- Outboard half of a wheel gearbox, the same at all four corners of a robot car. Datum: output axis on the joint face; x toward the motor, z outboard; mm.
- Output shaft: 5.55 journal, 200 rpm, presses with 16 N from wheel and gear together; its collar ends at z 8.1.
- Gear pin: 2 across at x 11.25, ends at z 9.9; its gear ends at 7.9.
- Gears reach radius 9.35 round the shaft, 7.6 round the pin.
- Motor along x: 20 across, 15 over flats, front face at x 25, nose 6 across.
- A strap with 5.4 wide windows pulls toward +x at x 29.5.
- Inboard half's pegs, 1.5 x 2: (−8.2, ±8.2), (7, ±9.4), (23.2, ±9.2).
- M3 screws at (20, ±8.75), heads 5.5; 1.7 tapping screws at (22.4, ±5.3), heads 3.2 x 1.41.
- Deck 12.1 from the axis, on either y side; wheel rim from z 13, its hub, 9 across, from z 10.5.
- 40,000 a year.

Because the deck may lie on either side, the cover is symmetrical about y = 0, and one mould serves every corner. It is ABS with 1.2 mm walls, parted at the joint face so that the mould needs no slides.

The shaft runs in a 5.7 mm bore straight through the wall. 16 N on about 1 mm of full bore is 3 MPa, modest at 200 rpm.

The pin ends beyond the outer face at z 9.4, so a pip 1.6 mm high closes its hole with 1 mm of plastic.

The tapping screws lie 4.2 mm from the M3 screws, but their heads would need 4.35 mm. They are therefore sunk 1.5 mm, under the M3 heads. That recess is deeper than the wall, so a collar 0.9 mm thick surrounds it inside.

Only the middle peg holes are close, at 1.6 mm; the other four are 1.75 mm, so the pegs do not fight. A half collar holds the motor by its flats and carries a ramped hook for the strap.

CAD program (CadQuery, mm):

```python
"""Gearbox cover. The outboard half, with the pip that holds the gear pin."""

from math import radians, tan
import cadquery as cq

DRAFT = 1  # degrees, on moulded walls
PIN_DRAFT = 0.6  # degrees, on ribs and in bores
TAP_CLEAR = 1.9
TAP_SINK = 3.5
CASE_END, CASE_FACE, CASE_HALF_H, CASE_HALF_W, CASE_R = -11.3, 25, 11.2, 9.4, 4.5
CASE_WALL, BULKHEAD = 1.2, 1.4
CASE_FLOOR = CASE_HALF_W - CASE_WALL
COLLAR_END, COLLAR_HALF_W = 36, 8.7
HOOK_X, HOOK_L, HOOK_W, HOOK_H = 29.5, 3.5, 5, 1.2
LUG_END, LUG_HOLE_X, LUG_W, LUG_T = -16, -13.5, 5.2, 1.25
MOUNT_X, MOUNT_PITCH = 20, 17.5
MOUNTS = [(MOUNT_X, side * MOUNT_PITCH / 2) for side in (1, -1)]
CASE_SCREWS, CASE_SCREW_SEAT = [(22.4, side * 5.3) for side in (1, -1)], 7.9
RECESS_WALL = 0.9  # round and under the case screws' heads, inside the cover
PEGS, PEG_D, PEG_L = [(x, side * y) for x, y in ((-8.2, 8.2), (7, 9.4), (23.2, 9.2)) for side in (1, -1)], 1.5, 2
JOURNAL_D = 5.55
PIN_X, PIN_D, PIN_L, PIN_FOOT = 11.25, 2, 18, -8.1
RUN_PLAY = 0.15
END_PLAY = 0.1
LAY_Z = (3, 4.55, 7.9)
MOTOR_D = 20
MOTOR_FLATS = 15
NOSE_D = 6


def rounds(points, d, z0, z1, draft=0):
    """Round posts or holes, d across at z0, that narrow by the draft toward z1."""
    places = cq.Workplane("XY", origin=(0, 0, z0)).pushPoints(points)
    if not draft:
        return places.circle(d / 2).extrude(z1 - z0)
    height = abs(z1 - z0)
    cone = cq.Solid.makeCone(
        d / 2, d / 2 - height * tan(radians(draft)), height, cq.Vector(0, 0, 0), cq.Vector(0, 0, z1 - z0)
    )
    return places.eachpoint(lambda loc: cone.moved(loc), True)


def prism(points, half_width):
    """A section of (x, z) points, extruded both ways along y."""
    return cq.Workplane("XZ").polyline(points).close().extrude(half_width, both=True)


def double_d(d, points):
    """A round bar along x, trimmed to a section of (x, z) points."""
    return prism(points, d).intersect(cq.Workplane("YZ").circle(d / 2).extrude(2 * COLLAR_END))


def bore(d, z0, z1, lead=0.3):
    """A through bore with a lead-in at z0."""
    way = 1 if z1 > z0 else -1
    points = [(0, z0), (d / 2 + lead, z0), (d / 2, z0 + way * lead), (d / 2, z1), (0, z1)]
    return cq.Workplane("XZ").polyline(points).close().revolve(360, (0, 0, 0), (0, 1, 0))


def case_block(inset, face, height):
    x0 = CASE_END + inset
    outline = cq.Sketch().rect(face - x0, 2 * (CASE_HALF_H - inset)).vertices("<X").fillet(CASE_R - inset)
    return cq.Workplane("XY", origin=((x0 + face) / 2, 0, 0)).placeSketch(outline).extrude(height, taper=DRAFT)


# the room inside the case, less its posts and ribs
room = case_block(CASE_WALL, CASE_FACE - BULKHEAD, CASE_FLOOR)
for points, d in ((MOUNTS, 5.2), (CASE_SCREWS, 3.8), (PEGS[:4], 3.4)):
    room = room.cut(rounds(points, d, 0, CASE_FLOOR, -PIN_DRAFT))
rib_x, rib_l, rib_w = (MOUNT_X + 0.8 + CASE_FACE) / 2, CASE_FACE - MOUNT_X - 0.8, CASE_HALF_H - 4.8
grow = 2 * CASE_FLOOR * tan(radians(PIN_DRAFT))
for side in (1, -1):
    rib = (
        cq.Workplane("XY", origin=(rib_x, side * (4.8 + CASE_HALF_H) / 2, 0))
        .rect(rib_l, rib_w)
        .workplane(offset=CASE_FLOOR)
        .rect(rib_l + grow, rib_w + grow)
        .loft(ruled=True)
    )
    room = room.cut(rib)
room = room.cut(rounds(CASE_SCREWS, TAP_SINK + 2 * RECESS_WALL, CASE_FLOOR, CASE_SCREW_SEAT - RECESS_WALL, DRAFT))

# for the motor
flat = MOTOR_FLATS / 2 + 0.05
slope = tan(radians(PIN_DRAFT))
pocket = double_d(
    MOTOR_D + 0.1,
    [
        (CASE_FACE + (-flat - MOTOR_FLATS / 2) * slope, -flat),
        (COLLAR_END + 1, -flat),
        (COLLAR_END + 1, flat),
        (CASE_FACE + (flat - MOTOR_FLATS / 2) * slope, flat),
    ],
)
nose = (
    cq.Workplane("YZ", origin=(CASE_FACE - BULKHEAD, 0, 0))
    .circle(NOSE_D / 2 + 0.05)
    .extrude(BULKHEAD + 0.5, both=True)
)

lean = COLLAR_HALF_W * tan(radians(DRAFT))
collar = double_d(
    2 * CASE_HALF_H - 0.1,
    [(CASE_FACE - 1, 0), (COLLAR_END, 0), (COLLAR_END - lean, COLLAR_HALF_W), (CASE_FACE - 1, COLLAR_HALF_W)],
)
lug = (
    cq.Workplane("XY", origin=((LUG_END + CASE_END + 1) / 2, 0, 0))
    .placeSketch(cq.Sketch().rect(CASE_END + 1 - LUG_END, LUG_W).vertices().fillet(0.8))
    .extrude(LUG_T, taper=DRAFT)
)
hook = prism(
    [
        (HOOK_X, COLLAR_HALF_W),
        (HOOK_X, COLLAR_HALF_W + HOOK_H),
        (HOOK_X + 1, COLLAR_HALF_W + HOOK_H),
        (HOOK_X + HOOK_L, COLLAR_HALF_W),
    ],
    HOOK_W / 2,
)

cover = (
    case_block(0, CASE_FACE, CASE_HALF_W)
    .union(collar)
    .union(lug)
    .union(hook)
    .cut(room)
    .cut(pocket)
    .cut(nose)
    .cut(rounds([(LUG_HOLE_X, 0)], 2.6, 0, LUG_T))
    .cut(rounds(MOUNTS, 3.3, 0, CASE_HALF_W, PIN_DRAFT))
)

pin_top = LAY_Z[2] + END_PLAY
cover = (
    cover.union(rounds([(PIN_X, 0)], 4.4, CASE_FLOOR, pin_top))
    .union(rounds([(PIN_X, 0)], 4.2, CASE_HALF_W, CASE_HALF_W + 1.6, 3))
    .cut(rounds([(PIN_X, 0)], PIN_D + 0.07, pin_top, PIN_FOOT + PIN_L + END_PLAY))
    .cut(rounds([(PIN_X, 0)], PIN_D + 0.7, pin_top, pin_top + 0.5, 45))
    .cut(bore(JOURNAL_D + RUN_PLAY, CASE_FLOOR, CASE_HALF_W, 0.2))
    .cut(rounds(PEGS[2:4], PEG_D + 0.1, 0, PEG_L + 0.6, 1))  # the middle pair locates
    .cut(rounds(PEGS[:2] + PEGS[4:], PEG_D + 0.25, 0, PEG_L + 0.6, 1))
    .cut(rounds(CASE_SCREWS, TAP_CLEAR, CASE_SCREW_SEAT, 0, -PIN_DRAFT))
    .cut(rounds(CASE_SCREWS, TAP_SINK, CASE_HALF_W, CASE_SCREW_SEAT, DRAFT))
)

result = cover
```
